Hydraulic hoses up to 28 mm thick run half round a drum that travels behind a rock drill, in two grooves one above the other. A 10 mm steel rope shares the upper groove and tows the drum: its two strands, set to 1.5 kN each, pull on the upper shell with 3 kN. The drum has a 70 mm hub and two cylindrical shells, each 320 mm outside and 95 mm wide, all on one upright axis. Three walls are wanted: below, between and above the shells. They keep the hoses in their grooves and join shells and hub into one welded drum. The drill's hammering shakes everything, and water runs over it. Weight counts, because the drum rides at the end of a long boom. 180 walls are made a year.

Shell and hub don't touch, so these walls are the drum's only spokes. A plain disc does both jobs, holding the hoses in and carrying the shells. Even if one disc took the rope's whole 3 kN, it would press on the hub, over 70 x 4 mm, with only 11 MPa.

I make it 390 mm across. That stands 35 mm above the shell, 7 mm more than the thickest hose, so a hose that jumps under vibration still falls back into its groove.

The sheet is 4 mm S235. The shells' edges are welded to its faces and stiffen it out at 320 mm, so it needs no ribs, and each disc weighs about 3.6 kg. The 70.2 mm bore slides over the hub with 0.2 mm of play and is welded there.

All three are identical, cut flat, and painted with the finished drum.

Both edges of the rim are rounded to 1 mm, before the disc is welded in. The hoses sag onto them where they leave the drum, and shaken there on edges left square from cutting, they could chafe through and burst.

The part in OpenSCAD (millimetres):

```openscad
// Drum flange.

$fn = 96;

WELD_PLAY = 0.2;  // of a boss or tube in the plate that it is welded into
DRUM_D = 390;
DRUM_FLANGE = 4;
DRUM_HUB = 70;
RIM_ROUND = 1;  // on both edges of the rim, since the hoses sag onto them

module drum_flange() {
    hole_r = (DRUM_HUB + WELD_PLAY) / 2;

    rotate_extrude($fn = 360)
        hull() {
            translate([hole_r, 0])
                square([RIM_ROUND, DRUM_FLANGE]);
            for (y = [RIM_ROUND, DRUM_FLANGE - RIM_ROUND])
                translate([DRUM_D / 2 - RIM_ROUND, y])
                    circle(RIM_ROUND);
        }
}

drum_flange();
```
